- Middle floor of a small robot's body. It carries three circuit boards and steadies the frame's posts at half height.
- All positions from the body's centre, (x, y), y rearwards.
- Posts: M4 studs at (±58, ±52).
- Boards stand on M2.5 studs. Computer: x −39 and 43, y −47 and 7. Power board: x ±48, y 21 and 63. Bus board: x −74 and −48, y −41 and 1.
- A lead clamp hangs underneath on M3 screws at (−35, 62) and (32, 62). It holds thick leads that pass down behind the plate, from y 78 on.
- Thin leads also pass down at (−72, 18), (−72, 38), (74, −30) and (50, 77).
- Ribs on the side covers leave 80 on each side.
- Light load, indoor air, 40 a year.

Three boards and four posts need a flat floor with many threads. I cut it by laser from 3 mm 6061 and tap the holes in a jig. The studs and the clamp's screws then need no nuts, which nobody could reach once the battery bay is in below.

The main field is 130 × 127 mm, just enough round the posts and the two larger boards. It ends at y 68, so the thick leads and the thin ones at y 77 pass behind it. At x ±65 it also leaves the other thin leads a way down.

Only the bus board reaches further out. It gets a tab of its own to x −78, which stays 2 mm clear of the side cover's ribs and ends at y 5, ahead of the lead at y 18.

An opening of 60 × 36 mm under the computer takes out about 17 g and stays 9 mm from the nearest rows of studs.

The model, in FreeCAD:

```python
"""Deck plate. x and y are from the body's centre, z is up from the ground: the underside lies at 420."""

import FreeCAD as App
import Part
from FreeCAD import Vector

SIDES = (1, -1)
CLEARANCE = {2: 2.4, 2.5: 2.9, 3: 3.4, 4: 4.5}
BASE_Z = 342
PLATE = 3
POST = 75
DECK_Z = BASE_Z + PLATE + POST
POSTS = [(x, y) for x in (-58, 58) for y in (-52, 52)]
PROCESSOR_AT, PROCESSOR, POWER_AT, POWER, BUS_AT, BUS = (2, -20), (90, 62), (0, 42), (104, 50), (-61, -20), (34, 50)
BOARD_INSET = 4
CLAMP_SCREW_Y = 62
CLAMP_SCREWS_X = (-35, 32)


def panel(us, vs, radius):
    """A rectangle between two pairs of coordinates."""
    box = Part.makeBox(us[1] - us[0], vs[1] - vs[0], PLATE, Vector(us[0], vs[0], DECK_Z))
    return box.makeFillet(radius, [e for e in box.Edges if e.BoundBox.ZLength > PLATE / 2])


def span(size, middle=0):
    return (middle - size / 2, middle + size / 2)


def corners_of(size, at=(0, 0), inset=BOARD_INSET):
    return [(at[0] + i * (size[0] / 2 - inset), at[1] + j * (size[1] / 2 - inset)) for i in SIDES for j in SIDES]


def plate_holes(z, kind, size, points):
    # tapped holes are drawn at the thread's nominal diameter
    d = CLEARANCE[size] if kind == "clear" else size
    return [Part.makeCylinder(d / 2, PLATE + 2, Vector(x, y, z - 1)) for x, y in points]


BOARD_SCREWS = {"Processor board": corners_of(PROCESSOR, PROCESSOR_AT), "Power board": corners_of(POWER, POWER_AT), "Bus board": corners_of(BUS, BUS_AT)}
CLAMP_SCREWS = [(x, CLAMP_SCREW_Y) for x in CLAMP_SCREWS_X]
DECK_HOLES = plate_holes(DECK_Z, "clear", 4, POSTS) + plate_holes(DECK_Z, "tap", 2.5, sum(BOARD_SCREWS.values(), [])) + plate_holes(DECK_Z, "tap", 3, CLAMP_SCREWS)

plate = panel(span(130), (-59, 68), 5)
plate = plate.fuse(panel(span(BUS[0], BUS_AT[0]), span(BUS[1], BUS_AT[1]), 3)).removeSplitter()
plate = plate.cut(panel(span(60, PROCESSOR_AT[0]), span(36, PROCESSOR_AT[1]), 5))
plate = plate.cut(DECK_HOLES)

result = plate
Part.show(result)
```
